The rear end of a driverless carrier is a curved sheet-steel panel, open at the top. Its lid carries an emergency stop and a key switch. 300 a year.

Datum: the middle of the frame's end tube, on its outer face, level with the panel's top edge.

- Inside, the panel has a radius of 598.5 mm with its tip 62.5 mm out, corners of 12 mm and a width of 437 mm. The lid closes it flush and stays with it.
- Panel and lid come off together: two M5 screws, driven outward from inside the tube, lie 120 mm to each side and 15.5 mm down.
- The stop button needs a 22.3 mm hole, 32 mm out on the middle line.
- The key switch has the same barrel with an anti-turn lug, 3 mm wide and reaching 12.7 mm from its centre. It sits 32 mm out and 70 mm to the right, looking outward.
- A hand strikes the button with 100 N.

The lid is 1.5 mm DC01, the same sheet as the panel, so the two can be welded, ground flush and powder-coated together. Laser cutting follows the curve 0.1 mm inside the panel, which leaves a close seam for the weld.

Along the tube a flange 300 mm wide is folded down 26 mm. It has two 6.4 mm holes for M5 press nuts, 15.5 mm down, so the screws need no second hand inside the nose. It also stiffens the lid's only free edge. The sheet carries on past both ends of the fold, so relief slots there keep it from tearing.

Both controls have 22.3 mm holes. The key switch's also has a 3.2 mm notch, out to 13 mm from the centre, that keeps the body from turning with the key.

For the 100 N blow I take a strip 60 mm wide across the 62 mm from flange to tip. Beside the hole it sees about 110 MPa, and the sheet round it helps.

The model, in CadQuery:

```python
"""Nose cap. The origin is the carrier's middle, level with the panel's top edge: the tube's outer face is at x = -339,
-x points outward and y to the right, looking outward."""

import math
import cadquery as cq

WIDTH = 440
SKIN = 1.5
BODY_L, BODY_TOP = 682, 428
WALL_TOP = 425
TUBE = 25
FRAME_L = 678
BEARER_Z = WALL_TOP - TUBE / 2
NOSE_TIP = 403
BOW_R = 600
CORNER_R = 13.5
CORNER_FLAT = 2  # flat between the rolled bow and the folded corner
NOSE_EDGE = BODY_L / 2 + 0.6
BOW_CENTRE = BOW_R - NOSE_TIP
CAP_FLANGE, CAP_FLANGE_W, NOSE_SCREW_Y = 26, 300, 120
NOSE_SCREW_DROP = BODY_TOP - BEARER_Z
BUTTON_X = 371
RELEASE_Y = 70
CONTROL_HOLE = 22.3
CONTROL_NOTCH = (3.2, 13)
CLINCH = {3: (6.3, 1.5, 4.2), 4: (7.9, 2, 5.4), 5: (8.7, 2, 6.4), 6: (11, 4, 8.7)}  # body, height, hole


def flange(x, width, height, t):
    """A square bend of inner radius t and its flange. The outer corner runs along y at x; the sheet runs out into it and
    is folded down."""
    bend, s = 2 * t, math.sqrt(0.5)
    return (
        cq.Workplane("XZ")
        .moveTo(x - bend, 0)
        .threePointArc((x - bend + bend * s, -bend + bend * s), (x, -bend))
        .lineTo(x, -height)
        .lineTo(x - t, -height)
        .lineTo(x - t, -bend)
        .threePointArc((x - bend + t * s, -bend + t * s), (x - bend, -t))
        .close()
        .extrude(width / 2, both=True)
    )


BOW_ANGLE = math.asin((WIDTH / 2 - CORNER_R) / math.hypot(BOW_R - CORNER_R, CORNER_FLAT)) - math.atan(CORNER_FLAT / (BOW_R - CORNER_R))


def nose_plan(inset):
    """The panel's outline from above, so far inside its outer face."""
    out = cq.Vector(-math.cos(BOW_ANGLE), math.sin(BOW_ANGLE))
    along = cq.Vector(math.sin(BOW_ANGLE), math.cos(BOW_ANGLE))
    bow_end = cq.Vector(BOW_CENTRE, 0) + out * (BOW_R - inset)
    corner_start = bow_end + along * CORNER_FLAT
    corner_end = corner_start + (cq.Vector(0, 1) - out) * (CORNER_R - inset)
    return (
        cq.Workplane("XY")
        .moveTo(corner_start.x, -corner_start.y)
        .lineTo(bow_end.x, -bow_end.y)
        .threePointArc((inset - NOSE_TIP, 0), (bow_end.x, bow_end.y))
        .lineTo(corner_start.x, corner_start.y)
        .tangentArcPoint((corner_end.x, corner_end.y), relative=False)
        .lineTo(-NOSE_EDGE, corner_end.y)
        .lineTo(-NOSE_EDGE, -corner_end.y)
        .lineTo(corner_end.x, -corner_end.y)
        .tangentArcPoint((corner_start.x, -corner_start.y), relative=False)
        .close()
    )


def cap():
    """The lid without its holes: the outer face is z = 0. The flange is screwed to the frame's end tube."""
    x = -FRAME_L / 2
    relief_y = CAP_FLANGE_W / 2 + 0.6 * SKIN
    return (
        nose_plan(SKIN + 0.1)
        .extrude(-SKIN)
        # relief frees the flange, which ends inside the sheet's edge
        .moveTo(x, 0)
        .rect(4 * SKIN, CAP_FLANGE_W)
        .cutBlind(-SKIN)
        .pushPoints([(x - SKIN, -relief_y), (x - SKIN, relief_y)])
        .slot2D(5 * SKIN, 1.2 * SKIN)
        .cutBlind(-SKIN)
        .union(flange(x, CAP_FLANGE_W, CAP_FLANGE, SKIN))
    )


NOSE_NUTS = [(-NOSE_SCREW_Y, -NOSE_SCREW_DROP), (NOSE_SCREW_Y, -NOSE_SCREW_DROP)]
REAR_STOP, RELEASE = (-BUTTON_X, 0), (-BUTTON_X, RELEASE_Y)

nut_holes = (
    cq.Workplane("YZ", origin=(-FRAME_L / 2, 0, 0))
    .pushPoints(NOSE_NUTS)
    .circle(CLINCH[5][2] / 2)
    .extrude(-SKIN)
)

lid = (
    cap()
    .cut(nut_holes)
    .copyWorkplane(cq.Workplane("XY"))
    .pushPoints([REAR_STOP, RELEASE])
    .circle(CONTROL_HOLE / 2)
    .cutBlind(-SKIN)
    # the notch keeps the key switch from turning
    .moveTo(-BUTTON_X, RELEASE_Y + CONTROL_NOTCH[1] / 2)
    .rect(*CONTROL_NOTCH)
    .cutBlind(-SKIN)
)

result = lid
```
